Design the 20 litre pesticide tank for a spraying drone.

Datum is the level plane on which it rests, on the centre line; y points rearward. It rests above two rails, 20 mm wide and centred at x = ±150, and its lower part may hang between them. Each rail bears it on a rubber pad from y = -112 to -84 and on a hollow seat from y = 38 to 96. Two keys, 10 x 44 mm, are welded under it at y = 65, and each is pinned in its seat. Keep between y = -148 (nose cover) and 96.5 (the battery's rim, as it is lifted out), within x = ±200, and between 300 mm below the plane and 180 above.

Two filler collars are welded on, each round a neck 104 x 192 mm, with a hand-sized mouth. Two pumps share a flat pad, 160 x 60 mm, welded on facing down and back at 45 degrees. An outlet with an M20 thread and, 40 mm beside it, an M12 level switch need a flat facing down and forward at 45 degrees, close to the lowest point. A suction elbow, plugged into the outlet from inside, reaches down to 3 mm above the floor.

At full thrust the liquid weighs about 410 N. It is lifted out and rinsed daily. 2,000 a year.

Most of the room is between the rails, so a sump hangs there, about 274 mm wide and 276 mm deep, and holds about 12 L. Above the rails the tank widens to 320 mm in front and 376 behind. These shoulders carry the load and add 7 L. Two necks, leaning 10 degrees outward with the roof, bring it to about 20.8 L.

The sump's floor is narrow, with a 45-degree slope on each side. The front one takes the outlet and the level switch, the rear one the pump pad. Liquid gathers between them. The outlet itself lies higher, but its suction elbow draws from 3 mm above the floor, so little is left over.

It is hollow and far wider than its mouths, so an injection mould's core couldn't come out. I rotationally mould it in HDPE, which resists pesticide and can be welded to the collars, pad and keys. The mould splits into a front and a rear half. The process wants an even wall, here 3 mm, and rounded edges, 22 mm along the sump's creases. The mouths, 72 x 160 mm, are routed and the two holes drilled afterwards.

CAD program (CadQuery, mm):

```python
"""Tank. The plane on which it rests, the brief's datum, is at z = 538."""

import math
import cadquery as cq

BOTH = (1, -1)


def tan(angle):
    return math.tan(math.radians(angle))


TANK_WALL, TANK_SHOULDER, TANK_RIDGE, NECK_LEAN = 3, 538, 650, 10
TANK_PLAN = [(160, -138, 30), (160, -48, 30), (188, -10, 30), (188, 95, 42)]
TANK_SIDE = [(-114, 580), (-146, 405), (-108, 300), (-70, 262), (-5, 262), (68, 335), (68, 580)]
TANK_FRONT = [(88, 262), (135, 372, 60), (137, 580)]
NECK_AT, NECK_W, NECK_L, NECK_R, MOUTH = (92, -24, 687), 104, 192, 24, (72, 160, 12)
NECKS = [cq.Location((s * NECK_AT[0], *NECK_AT[1:]), (0, s * NECK_LEAN, 0)) for s in BOTH]
OUTLET = cq.Plane(origin=(0, -90, 282), xDir=(1, 0, 0), normal=(0, -1, -1))
OUTLET_D = 20
LEVEL_AT, LEVEL_D = (40, 0), 12


def shrunk(points, inset):
    """A sketch through corners (x, y) or (x, y, radius), set in by inset."""
    face = cq.Face.makeFromWires(cq.Wire.makePolygon([cq.Vector(*p[:2]) for p in points], close=True))
    for x, y, radius in (p for p in points if len(p) == 3):
        corner = min(face.Vertices(), key=lambda v: (v.Center() - cq.Vector(x, y)).Length)
        face = face.fillet2D(radius, [corner])
    wire = face.outerWire()
    return cq.Sketch().face(wire.offset2D(-inset, "intersection")[0] if inset else wire)


def both_sides(half):
    return [*half, *((-p[0], *p[1:]) for p in reversed(half))]


def tank_form(inset):
    """The tank's skin, set in by inset: shoulders, tapered sump and two necks."""
    front = cq.Workplane("XZ", origin=(0, 200, 0)).placeSketch(shrunk(both_sides(TANK_FRONT), inset)).extrude(400)
    sump = (
        cq.Workplane("YZ", origin=(-200, 0, 0))
        .placeSketch(shrunk(TANK_SIDE, inset))
        .extrude(400)
        .intersect(front)
        .edges("|X")
        .filter(lambda e: e.Center().z < TANK_SHOULDER)
        .fillet(22 - inset)
    )
    # the rims run round the flanks, not between their faces
    flanks = [f.Edges() for f in sump.faces().vals() if abs(f.normalAt().x) > 0.5]
    rims = [
        e
        for edges in flanks
        for e in edges
        if e.Center().z < TANK_SHOULDER and sum(any(e.isSame(o) for o in others) for others in flanks) == 1
    ]
    sump = sump.newObject(rims).fillet(16 - inset)

    neck = (
        cq.Workplane("XY", origin=(0, 0, -85))
        .rect(NECK_W - 2 * inset, NECK_L - 2 * inset)
        .extrude(85 - inset)
        .edges("|Z")
        .fillet(NECK_R - inset)
        .faces(">Z")
        .edges()
        .fillet(6 - inset)
    )

    eaves = TANK_RIDGE - 250 * tan(NECK_LEAN)
    gable = [(-250, 400), (250, 400), (250, eaves), (0, TANK_RIDGE, 100), (-250, eaves)]
    roof = cq.Workplane("XZ", origin=(0, 200, 0)).placeSketch(shrunk(gable, inset)).extrude(400)
    form = (
        cq.Workplane("XY", origin=(0, 0, TANK_SHOULDER + inset))
        .placeSketch(shrunk(both_sides(TANK_PLAN), inset))
        .extrude(700 - TANK_SHOULDER - inset)
        .intersect(roof)
        .faces()
        .filter(lambda f: abs(f.normalAt().z) < 0.01)
        .edges()
        .filter(lambda e: abs(e.tangentAt(0.5).z) < 0.9)
        .fillet(12 - inset)
        .union(sump)
    )
    for place in NECKS:
        form = form.union(neck.val().moved(place))

    # sump and necks each leave the shoulders through the middle of a flat face
    joints = [e for f in form.faces().vals() for w in f.innerWires() for e in w.Edges()]
    return form.newObject(joints).fillet(3 + inset)


tank = tank_form(0).cut(tank_form(TANK_WALL))

mouth = (
    cq.Workplane("XY")
    .box(MOUTH[0], MOUTH[1], 2 * (TANK_WALL + 1))
    .edges("|Z")
    .fillet(MOUTH[2])
)
for place in NECKS:
    tank = tank.cut(mouth.val().moved(place))

tank = tank.cut(cq.Workplane(OUTLET).circle((OUTLET_D + 0.5) / 2).extrude(-(TANK_WALL + 1)))
tank = tank.cut(cq.Workplane(OUTLET).pushPoints([LEVEL_AT]).circle(LEVEL_D / 2).extrude(-(TANK_WALL + 1)))

result = tank
```
